A small tag is wanted for the marking on top of a rotary table's drive housing, where coolant and chips reach it for two shifts a day. The housing's flat top ends at its outer end face, and the nearest cover's edge is 53 mm from that face; across this strip the flat reaches 33 mm behind the tilt axis, and forward of the axis it is free for at least 60 mm. The tag carries no load and doesn't move against the housing, whose wall beneath it is the brake cylinder's and should stay undrilled; 30 are needed a year.

With no load to carry, the tag needs only a face for the marking and a back to hold it. It is a plain strip of 5052 aluminium, 12 x 48 mm and 0.5 mm thick, which lies within the free flat beside the outer end.

It is bonded on, so it has no screw holes and the cylinder's wall stays whole. Being so thin, it gives chips little edge to catch on, and 1 mm radii take the points off its corners, where peeling would start.

Laser cutting needs no tool, which suits 30 a year. The strip is then deburred and anodised against the coolant.

The part in OpenSCAD (millimetres):

```openscad
// Drive tag.

$fn = 96;

DRIVE_TAG_SIZE = [12, 48, 0.5];
corner_radius = 1;

module rounded_rectangle(length, width, r) {
    offset(r = r)
        square([length - 2 * r, width - 2 * r], center = true);
}

linear_extrude(height = DRIVE_TAG_SIZE[2])
    rounded_rectangle(DRIVE_TAG_SIZE[0], DRIVE_TAG_SIZE[1], corner_radius);
```
